We need the side wall that closes one flank of a spray drone's electronics bay and carries a stub antenna. Datum: middle of the outer face's lower edge; x along, y inward, z up.

- Floor and roof plates lie at z = 0 and 40.
- A corner post stands at each end. Its flank meets the outer face at x = ±75.3 and runs inward at 45°, toward the middle.
- The floor has 3.2 mm screw holes at x = ±40, y = 8. M3 lid screws come down at the same places and reach 5 mm below the roof.
- The antenna has a 6 mm threaded shank, 6 long, at x = 29, z = 10. A 2 mm ring nut and a small plug go on from inside.
- A receiver stands 10 mm behind the outer face, within 22 mm of the middle.

Rain and spray must stay out. The wall carries no flight load. 80 a year.

The job is sealing, with few loads and 80 pieces, so I print the wall in PA12 and need no mould.

It is a shallow tray, 7 mm deep, with a 2 mm face and 2 mm upper and lower edges. That leaves 3 mm to the receiver. The ends are mitred at 45° and stand 0.3 mm off the posts.

A groove 3 mm wide runs round all four edges for foam tape. Between its floor and the plates or posts there is 1 mm of room, so 1.5 mm tape is squeezed by a third.

Two 9 mm bosses run the full height at the screws and join the face. Each has a 2.3 mm pilot from below for a tapping screw and a 4 mm hole from above for a threaded insert.

The antenna's hole is 6.3 mm. Through a 2 mm wall and a 2 mm nut, the shank still shows 2 mm for its plug. The foam tape doesn't reach this hole: dry, 0.15 mm would stay open all round the shank, and spray could creep in along the thread. So I bed the antenna's shoulder in a bead of neutral-cure silicone, which the nut squeezes against the outer face. It cures for a day before the wall gets wet, and a new antenna needs a new bead.

The part in CadQuery (millimetres):

```python
"""Antenna wall. The origin is the middle of the drone's body, level with the floor: the outer face lies at y = -105, and y still runs inward."""

import math
import cadquery as cq

TAPPING_PILOT = 2.3
PRINT_GAP = 0.3
BODY = 210
AXIS_Z, WALL_H = 246, 40  # height of the bay's middle above the ground; room between the plates
FLOOR_Z = AXIS_Z - WALL_H / 2
WALL_T, WALL_DEPTH, WALL_SCREW, WALL_BOSS_D = 2, 7, (40, 97), 9
SEAL_Y, SEAL_W, SEAL_T, SEAL_ROOM = -102.3, 2.5, 1.5, 1  # foam tape in a groove round each wall
STUB_AT = (29, 236)
STUB_THREAD = 6
POST_W = 42

WALL_SCREWS = [(side * WALL_SCREW[0], -WALL_SCREW[1]) for side in (-1, 1)]


def wall_prism(end=0.0, edge=0.0):
    """The outside of the wall on the -y side, with mitred ends between two posts; grown at its ends, and at its upper and lower edge."""
    face, half = -BODY / 2, BODY / 2 - (POST_W / 2 + PRINT_GAP - end) * math.sqrt(2)
    return (
        cq.Workplane("XY", origin=(0, 0, -edge))
        .polyline([(-half, face), (half, face), (half - WALL_DEPTH, face + WALL_DEPTH), (WALL_DEPTH - half, face + WALL_DEPTH)])
        .close()
        .extrude(WALL_H + 2 * edge)
    )


def make_wall_seal(width=SEAL_W):
    """Runs right round a wall, against both plates and both posts; a little wider, it is its own groove."""
    return (
        wall_prism(PRINT_GAP + SEAL_T - SEAL_ROOM, SEAL_T - SEAL_ROOM)
        .cut(wall_prism(PRINT_GAP - SEAL_ROOM, -SEAL_ROOM))
        .intersect(cq.Workplane("XY", origin=(0, SEAL_Y, WALL_H / 2)).box(BODY, width, 2 * WALL_H))
    )


def make_side_wall():
    wall = wall_prism()
    inside = wall.val().BoundingBox().xlen - 2 * (WALL_DEPTH + WALL_T)
    pocket = cq.Workplane("XY", origin=(0, WALL_T - BODY / 2, WALL_H / 2)).box(
        inside, WALL_DEPTH, WALL_H - 2 * WALL_T, centered=(True, False, True)
    )

    # screw bosses
    web = BODY / 2 - WALL_SCREW[1] - 1
    bosses = cq.Workplane("XY").pushPoints(WALL_SCREWS).circle(WALL_BOSS_D / 2).extrude(WALL_H)
    webs = cq.Workplane("XY", origin=(0, -web / 2, 0)).pushPoints(WALL_SCREWS).rect(WALL_BOSS_D, web).extrude(WALL_H)

    lower_holes = cq.Workplane("XY").pushPoints(WALL_SCREWS).circle(TAPPING_PILOT / 2).extrude(10)
    upper_holes = cq.Workplane("XY", origin=(0, 0, WALL_H)).pushPoints(WALL_SCREWS).circle(2).extrude(-10)

    return (
        wall.cut(pocket)
        .union(bosses.union(webs))
        .cut(lower_holes)
        .cut(upper_holes)
        .cut(make_wall_seal(SEAL_W + 0.5))
    )


stub_hole = (
    cq.Workplane("XZ", origin=(0, -BODY / 2, 0))
    .center(STUB_AT[0], STUB_AT[1] - FLOOR_Z)
    .circle((STUB_THREAD + PRINT_GAP) / 2)  # the antenna's shoulder is bedded in silicone, which seals this play
    .extrude(-WALL_T)
)

result = make_side_wall().cut(stub_hole)
```
